The on-off switch of a small toy robot sits inside its underside, and its lever is too thin for a finger. Design what the finger pushes.

Take the underside's outer face as datum. The lever is 1.5 mm square and sticks out 3.1 mm. It slides 2.0 mm, 1.0 to each side of the middle of a slot that is 4.1 long and 1.9 wide. A charging socket's flange begins 6.0 mm from that middle, along the travel. The finger comes from behind, between the robot's legs, and cannot see the switch; allow for 5 N.

The part goes on from outside, last of all, after the shell is screwed shut. It must not rub on the shell. One per robot, 50,000 a year.

A finger that works blind needs something to feel, so the cap is a block 6.0 by 4.4 mm with three raised ribs across the travel.

It is moulded in ABS and pressed on the lever. The square hole is 1.60 mm, 0.1 wider than the lever, with a crush rib 0.3 wide and 0.1 high down the middle of each wall, and a tapered mouth to find the lever from outside. It is 2.9 mm deep. The lever's end meets its floor and leaves the cap 0.2 mm off the shell, so it cannot rub. Even with the crush ribs pushed flat, the cap could rock by only 0.1 in the 2.6 mm of straight hole, which lowers its end, 3.0 mm out, by 0.12 mm.

The lever crushes each of these ribs by 0.05 and leaves the walls almost unstrained. A plain hole, 0.04 tight, would be too tight at this size: 0.04 on 1.46 mm is 2.7%, more than twice the 1.2% that ABS springs back from, and the cap might split at the hole's corners or work loose.

The block is 3.9 mm high, which leaves 1.0 mm over the lever's end, and the ribs add 0.4.

At the end of its travel the cap reaches 4.0 mm from the slot's middle, 2 mm short of the socket's flange. Its length hides the slot, but for a hairline of about 0.05 mm at either end of the travel.

The part in build123d (millimetres):

```python
"""Switch cap. Pressed on the switch's lever from outside, until the lever's end meets its floor. z points outward from the cap's inner face, which lies 0.2 outside the shell's outer face, and x along the travel from the lever's middle."""

from build123d import *

DRAFT = 0.5
MODULE_Z = 36.0
LEVER = 1.5
LEVER_L = 4.0
SWITCH_Z = MODULE_Z + 0.9
CAP, CAP_GAP = (6.0, 4.4, 3.9), 0.2
BASE = (Align.CENTER, Align.CENTER, Align.MIN)


def rect(x0, x1, y0, y1):
    return [(x0, y0), (x1, y0), (x1, y1), (x0, y1)]


def outline(points):
    clockwise = sum(a[0] * b[1] - b[0] * a[1] for a, b in zip(points, [*points[1:], points[0]])) < 0
    with BuildSketch() as s:
        Polygon(*(points[::-1] if clockwise else points), align=None)
    return s.sketch


def drafted(shape, z0, z1):
    """A sketch or a list of corners drawn from z0 to z1, narrowing by the draft."""
    with BuildPart() as p:
        extrude(outline(shape) if isinstance(shape, list) else shape, amount=abs(z1 - z0), taper=DRAFT)
        if z1 < z0:
            mirror(about=Plane.XY, mode=Mode.REPLACE)
    return Pos(0, 0, z0) * p.part


hole, floor = LEVER + 0.1, LEVER_L - (SWITCH_Z - MODULE_Z) - CAP_GAP
rib_w, rib_h = 0.3, 0.1         # the lever crushes a rib on each wall by 0.05
with BuildPart() as p:
    add(drafted(rect(-CAP[0] / 2, CAP[0] / 2, -CAP[1] / 2, CAP[1] / 2), 0, CAP[2]))
    Box(hole, hole, floor, align=BASE, mode=Mode.SUBTRACT)
    with PolarLocations(hole / 2, 4):
        Box(2 * rib_h, rib_w, floor, align=BASE)
    with BuildSketch():
        Rectangle(hole + 0.6, hole + 0.6)
    extrude(amount=0.5, taper=45, mode=Mode.SUBTRACT)       # bevels the ribs' ends too
    with Locations((0, 0, CAP[2])), GridLocations(2.2, 0, 3, 1):
        Box(1.1, CAP[1] - 0.4, 0.4, align=BASE)

result = p.part
```
